Torque for a robot's rubber track goes from a steel hub to a toothed plastic ring. A separate member has to join the two. Datum: the common axis; angles from one ring screw.

- Hub: a pilot 91.7 mm across and 4 mm long, and a flange with six M10 threads on a 58 mm radius, at 30° and every 60° on.
- Toothed ring: six M10 cap screws on a 121 mm radius, at 0° and every 60° on, with 16 mm heads. They clamp against this member.
- Axial room between hub flange and ring: 12 mm.
- The belt's lugs pass at a radius of 155 mm.
- Peak torque 500 N·m, both ways.
- Mud and stones; low mass wanted.
- 200 pieces a year.

With 12 mm between flange and ring, the natural form is a flat disc of exactly that thickness. Laser-cut 6061-T6 plate gives it without tooling and keeps the mass down.

The 92 mm bore runs on the hub's pilot with 0.15 mm of clearance all round. The outside is 272 mm across. That leaves 7 mm of metal beyond the ring screws' heads and keeps well inside the lugs.

Six windows take out metal between the two screw circles. I centre them on the hub screws, so a spoke runs straight inward from each ring screw. The spokes taper from about 36 to 25 mm. At peak each carries 500 / (6 x 0.107) = 780 N sideways, which bends it by only some 10 MPa.

All twelve holes are 11 mm, for M10. Tumbling breaks the edges. The powder coat is masked at the clamped seats, as paint there would creep and let the screws slacken.

CAD program (CadQuery, mm):

```python
"""Sprocket spider."""

import math
import cadquery as cq


def polar(radius, angle, centre=(0, 0)):
    return centre[0] + radius * math.cos(math.radians(angle)), centre[1] + radius * math.sin(math.radians(angle))


def ring_of(radius, count, start=0):
    return [polar(radius, start + 360 * k / count) for k in range(count)]


CLEAR = {3: 3.4, 4: 4.5, 5: 5.5, 6: 6.6, 8: 9, 10: 11, 12: 13.5, 16: 17.5}
HUB_PILOT_R = 46
HUB_SCREWS = ring_of(58, 6, 30)
DRUM_R = 134
SPIDER_T = 12
SPROCKET_SCREWS = ring_of(121, 12)
SPIDER_WINDOW = [(74, -22), (98, -42), (110, 0), (98, 42), (74, 22)]


window = (
    cq.Workplane("XY")
    .polyline(SPIDER_WINDOW)
    .close()
    .extrude(SPIDER_T)
    .edges("|Z and (not >X)")
    .fillet(8)
    .edges("|Z and >X")
    .fillet(60)
)

spider = cq.Workplane("XY").circle(DRUM_R + 2).circle(HUB_PILOT_R).extrude(SPIDER_T)
for k in range(6):
    spider = spider.cut(window.rotate((0, 0, 0), (0, 0, 1), 30 + 60 * k))

spider = (
    spider.faces(">Z")
    .workplane(origin=(0, 0, 0))
    .pushPoints(SPROCKET_SCREWS[::2] + HUB_SCREWS)
    .hole(CLEAR[10])
)

result = spider
```
